Between a pulley housing and a round coupling housing we need a flange that carries the whole drive unit: about 25 kg, with its centre about 250 mm out, and 250 Nm of reaction torque. Units get transport shocks.

Datum: the drive axis, on the pulley housing's face, z toward the gearbox. The pulley housing offers a 90 H7 bore, free for 18 mm, and M10 threads at (±67.5, ±35). Its face reaches 79 mm to the nearer side and 73.5 below the axis.

The coupling housing seats at z 27. It has a spigot 86.96 × 3 and is 124 across, with through-holes for M10 at (±35.4, ±35.4) leading to threads in the gearbox, 80 mm from the datum face. Inside turns a coupling of 65 diameter.

The gearbox, coupling housing and this part are joined first, then offered up as one set. A straight driver must still reach the outer screws past the 124 mm housing. Quantity: 400 a year.

Two screw patterns meet here, and assembly order separates them. The inner four M10 screws go in from the back, before the set is offered up, so their heads have to vanish below the housing's face. I sink them 14 mm in 18 mm pockets, which leaves 13 mm under each head. The pockets bite into the edge of the spigot.

The outer four sit 76 mm from the axis. A 16 mm head there reaches in to 68 mm, clear of the coupling housing's 62 mm radius, so a straight driver passes. At 250 Nm each carries only about 0.8 kN sideways.

The flange is 154 × 130 × 27, milled from 6061-T6 plate. A spigot 89.96 × 5 centres it in the bearing bore, and an 87 mm recess 4 deep centres the coupling housing. The second set-up is zeroed on the finished 72 mm bore, so both pilots share one axis. That bore leaves 3.5 mm round the coupling.

The model, in build123d:

```python
"""Gearbox flange."""

import math
from build123d import *

CLEARANCE = {4: 4.5, 8: 9.0, 10: 11.0}
LEAD_IN = 0.5
PILOT_PLAY = 0.04  # comes off the spigot's diameter
BEARING_D = 90
FLANGE_L = 154
FLANGE_H = 130
FLANGE_T = 27
FLANGE_CORNER = 4
FLANGE_BOLTS = (135, 70)
FLANGE_SPIGOT_L, FLANGE_BORE, FLANGE_SINK = 5, 72, (18, 14)
BELL_SPIGOT_D = 87
RECESS_DEPTH = 4
GEAR_CIRCLE = 100
HANGING = (Align.CENTER, Align.CENTER, Align.MAX)


def corners(length, width):
    return [(-length / 2, -width / 2), (length / 2, -width / 2), (length / 2, width / 2), (-length / 2, width / 2)]


def bolt_square(circle):
    return corners(circle / math.sqrt(2), circle / math.sqrt(2))


def flipped(points):
    return [(-p[0], *p[1:]) for p in reversed(points)]


def symmetric(half):
    return half + flipped(half)


def outline(points):
    """A face through points (u, v) or (u, v, corner radius)."""
    with BuildSketch() as sketch:
        with BuildLine():
            Polyline(*[p[:2] for p in points], close=True)
        make_face()
        for radius in sorted({p[2] for p in points if len(p) > 2}):
            spots = [p[:2] for p in points if p[2:] == (radius,)]
            fillet([v for v in sketch.vertices() if any(math.dist((v.X, v.Y), s) < 1e-6 for s in spots)], radius)
    face = sketch.face()
    return face if face.normal_at().Z > 0 else -face


def cut_square(length, width, corner):
    u, v = length / 2, width / 2
    return outline(symmetric([(u - corner, -v), (u, corner - v), (u, v - corner), (u - corner, v)]))


def along_z(face, start, end, mode=Mode.ADD):
    extrude(Plane.XY.offset(start) * face, end - start, dir=(0, 0, 1), mode=mode)


def turned(profile, mode=Mode.ADD):
    """Revolves points (diameter, z) about Z."""
    revolve(Plane.XZ * outline([(p[0] / 2, *p[1:]) for p in profile]), Axis.Z, mode=mode)


def on_z(z, way, points):
    return [Plane((x, y, z), x_dir=(1, 0, 0), z_dir=(0, 0, way)).location for x, y in points]


def holes(places, diameter, depth, lead_in=0):
    with Locations(*places):
        Cylinder(diameter / 2, depth, align=HANGING, mode=Mode.SUBTRACT)
        if lead_in:
            Cone(diameter / 2, diameter / 2 + lead_in, lead_in, align=HANGING, mode=Mode.SUBTRACT)


def spigot(d, length):
    turned([(0, 0), (d, 0), (d, LEAD_IN - length), (d - 2 * LEAD_IN, -length), (0, -length)])


with BuildPart() as flange:
    along_z(cut_square(FLANGE_L, FLANGE_H, FLANGE_CORNER), 0, FLANGE_T)
    spigot(BEARING_D - PILOT_PLAY, FLANGE_SPIGOT_L)
    front = on_z(FLANGE_T, 1, [(0, 0)])
    holes(front, BELL_SPIGOT_D, RECESS_DEPTH, LEAD_IN)
    holes(front, FLANGE_BORE, FLANGE_T + FLANGE_SPIGOT_L)
    holes(on_z(FLANGE_T, 1, corners(*FLANGE_BOLTS)), CLEARANCE[10], FLANGE_T)
    holes(on_z(-FLANGE_SPIGOT_L, -1, bolt_square(GEAR_CIRCLE)), FLANGE_SINK[0], FLANGE_SPIGOT_L + FLANGE_SINK[1])
    holes(on_z(0, -1, bolt_square(GEAR_CIRCLE)), CLEARANCE[10], FLANGE_T)

result = flange.part
```
